Design the cover of a toy's gearbox, which also carries a crankshaft. Measure y aft from the first shaft and z up from the seam. The open case is 25.8 mm wide, from y −12.6 to 92.6, with screw bosses (1.8 mm pilots) at x ±9.7, y 9.75 and 62. Upright 2 mm shafts stand at y 0, 19.5 and 39, turning at 333 rpm, and a fixed pin at y 52; their gears end at z −0.8. On the shaft at y 39 a pinion starts at z 1.6. The motor, 20 wide and 15 high, lies on the seam from y 66 to 91, with end bosses of 6 and 10 mm and terminals on top at x ±4, y 88.6. Its 5.1 mm pinion and shaft reach y 56.5. The crank's 5.8 mm journals, at x ±9.6 to ±12.8, turn about y 39, z 13.7; outside them, shoulders 10 mm across keep the crank in place endwise. A carrier, fitted later, brings a cap down to z 16.8 over each journal. The crank's face gear, radius 11.8, has its back at x 4.9 and is pushed off by under 2 N. Build 100,000 yearly.

One ABS moulding does the work of cover, bearing plate and crank stand, so the distances between shafts and crank come from a single tool.

The plate is 1.3 mm thick. Bosses 4.6 mm across lengthen the bearings to about 2.5 mm. The one at y 39 stays flush with the plate, because a raised one would touch the pinion at z 1.6. That shaft gets a 2.1 mm bore to hold its right-angle mesh. The other two shafts have 2.2 mm, and the fixed pin 2.04 mm.

Two hoods cover the motor and its pinion. The motor's roof rests on the can's flat, and a slot lets the terminals out for soldering.

Two saddles rise beside the gears, each with a slot 6 mm wide that is open at the top, so the finished crank is simply laid in. The carrier's caps then stand on the saddles and keep it from lifting out. A short post stands 0.1 mm behind the face gear where it meshes. It stops the rim from bending away and skipping teeth.

The part in FreeCAD (millimetres):

```python
"""Gearbox lid. Here z counts from the ground under the toy; the seam is at SPLIT_Z, 41.275."""

import math
import FreeCAD as App
import Part
from FreeCAD import Vector

WALL, THIN = 1.5, 1.3  # shells; cases and ribs
FINE_DRAFT = 0.6
PLAY, LEAD_IN = 0.2, 0.3
SHAFT, RUN_BORE, CLOSE_BORE, HUB = 2, 2.2, 2.1, 4.6  # steel wire and what sits on it; close bores hold the right-angle meshes
CLEAR = 2.6
MOTOR_PINION = (0.5, 8, 0.3, 25)
LAY_PINION = (0.5, 13, 0, 20)
SPUR = (0.5, 39, 0, 20)
CROWN_PINION = (0.6, 9, 0.25, 25)
PINION_L = 4
CROWN_T = 1.3
CROWN_PAD_W, CROWN_PAD_GAP = 5, 0.1  # a pad behind the rim of the crank's crown gear keeps it in mesh


def pitch_r(gear):
    return gear[0] * gear[1] / 2


def crown_gap(pinion):
    """From a pinion's axis to the floor of its crown gear's teeth."""
    return pitch_r(pinion) + (1.25 + pinion[2]) * pinion[0]


MIDDLE_Y, CRANK_Y = 2 * pitch_r(SPUR), 4 * pitch_r(SPUR)
LAY_Y = CRANK_Y + pitch_r(SPUR) + pitch_r(LAY_PINION)
GEAR_TOP = 40.5
LAY_CROWN_Z = 38.5
SPLIT_Z = LAY_CROWN_Z + crown_gap(MOTOR_PINION)  # motor axis, and the seam of case and lid
LID_Z = SPLIT_Z + THIN
LID_BOSS_Z = LID_Z + 0.6
MOTOR_Y, MOTOR_L, MOTOR_W, MOTOR_H, MOTOR_NOSE, MOTOR_TAIL = 66, 25, 20, 15, 6, 10  # 130 motor
CASE_X, CASE_Y = 12.9, (-12.6, MOTOR_Y + MOTOR_L + WALL + 0.1)
CASE_SCREWS = [(side * 9.7, y) for side in (1, -1) for y in (MIDDLE_Y / 2, 62)]
CRANK_Z = 55
JOURNAL_D = 5.8
SADDLE_X = (11.3, CASE_X - 0.1)
SADDLE_W = 14
SADDLE_Z = CRANK_Z + JOURNAL_D / 2 + 0.15


def tan(degrees):
    return math.tan(math.radians(degrees))


def about(middle, half):
    return middle - half, middle + half


GEAR_ROW = [LAY_Y, CRANK_Y, MIDDLE_Y, 0]


def peg(x, y, z0, z1, d):
    """A boss or core pin that is d across."""
    return Part.makeCylinder(d / 2, z1 - z0, Vector(x, y, z0))


def bore(x, y, z0, z1, d):
    """A pin hole from its mouth at z0, with a lead-in, up to z1."""
    r = d / 2
    lead_in = Part.makeCone(r + LEAD_IN, r, LEAD_IN, Vector(x, y, z0))
    return lead_in.fuse(peg(x, y, z0 + LEAD_IN, z1, d))


def rod(start, way, length, d):
    return Part.makeCylinder(d / 2, length, Vector(*start), Vector(*way))


def rectangle(xs, ys, z, inset=0):
    x0, x1 = xs[0] + inset, xs[1] - inset
    y0, y1 = ys[0] + inset, ys[1] - inset
    return Part.makePolygon([Vector(x0, y0, z), Vector(x1, y0, z), Vector(x1, y1, z), Vector(x0, y1, z), Vector(x0, y0, z)])


def block(xs, ys, z0, z1, draft=FINE_DRAFT):
    """A rib, pad or pocket that fills xs and ys at z0 and narrows toward z1."""
    return Part.makeLoft([rectangle(xs, ys, z0), rectangle(xs, ys, z1, (z1 - z0) * tan(draft))], True, True)


def round_block(xs, ys, z0, z1, r):
    """A straight block; r rounds its corners."""
    box = Part.makeBox(xs[1] - xs[0], ys[1] - ys[0], z1 - z0, Vector(xs[0], ys[0], z0))
    return box.makeFillet(r, [e for e in box.Edges if e.BoundBox.ZLength > 0.1])


def and_mirrored(shape):
    return [shape, shape.mirror(Vector(0, 0, 0), Vector(1, 0, 0))]


def lid_hoods(more=0):
    """The rooms for the motor and its pinion."""
    top = SPLIT_Z + MOTOR_H / 2 + more
    return [block(about(0, MOTOR_W / 2 + PLAY + more), (MOTOR_Y - 0.1 - more, MOTOR_Y + MOTOR_L + 0.1 + more), SPLIT_Z, top),
            block(about(0, 3.2 + more), (LAY_Y + 3.6 - more, MOTOR_Y - WALL + more), SPLIT_Z, SPLIT_Z + 3.2 + more)]


def crank_slot():
    """The crank's journal seat, open at the top, right across the lid."""
    r = (JOURNAL_D + PLAY) / 2
    y0, y1 = about(CRANK_Y, r)
    top = SADDLE_Z + 1
    seat = Part.Arc(Vector(-CASE_X, y0, CRANK_Z), Vector(-CASE_X, CRANK_Y, CRANK_Z - r), Vector(-CASE_X, y1, CRANK_Z)).toShape()
    sides = Part.makePolygon([Vector(-CASE_X, y1, CRANK_Z), Vector(-CASE_X, y1, top), Vector(-CASE_X, y0, top), Vector(-CASE_X, y0, CRANK_Z)])
    return Part.Face(Part.Wire([seat] + sides.Edges)).extrude(Vector(2 * CASE_X, 0, 0))


lid = round_block(about(0, CASE_X - 0.1), (CASE_Y[0] + 0.1, CASE_Y[1] + 0.2), SPLIT_Z, LID_Z, 1.5)
lid = lid.fuse(lid_hoods(THIN)).removeSplitter()
lid = lid.fuse([peg(0, y, GEAR_TOP + PLAY, LID_Z if y == CRANK_Y else LID_BOSS_Z, HUB) for y in GEAR_ROW]).removeSplitter()
lid = lid.fuse(and_mirrored(block((SADDLE_X[0] - 0.15, SADDLE_X[1]), about(CRANK_Y, SADDLE_W / 2), LID_Z, SADDLE_Z)))  # the crank's saddles
back = crown_gap(CROWN_PINION) + CROWN_T + CROWN_PAD_GAP
lid = lid.fuse(block((back, back + WALL), about(CRANK_Y, CROWN_PAD_W / 2), LID_Z, LID_Z + PINION_L))  # behind the crank crown's mesh
lid = lid.removeSplitter()
for room in lid_hoods():
    lid = lid.cut(room)
lid = lid.cut([rod((0, MOTOR_Y, SPLIT_Z), (0, -1, 0), 2, MOTOR_NOSE + 0.1), rod((0, MOTOR_Y + MOTOR_L, SPLIT_Z), (0, 1, 0), 2, MOTOR_TAIL + 0.1)])
lid = lid.cut(round_block(about(0, 7), (MOTOR_Y + MOTOR_L - 4.5, MOTOR_Y + MOTOR_L - 0.3), LID_Z, CRANK_Z, 1))  # for the motor's terminals
lid = lid.cut(crank_slot())
lid = lid.cut([bore(0, y, GEAR_TOP + PLAY, LID_BOSS_Z, {LAY_Y: SHAFT + 0.04, CRANK_Y: CLOSE_BORE}.get(y, RUN_BORE)) for y in GEAR_ROW])
lid = lid.cut([peg(x, y, SPLIT_Z, LID_Z, CLEAR) for x, y in CASE_SCREWS])

result = lid.removeSplitter()
Part.show(result)
```
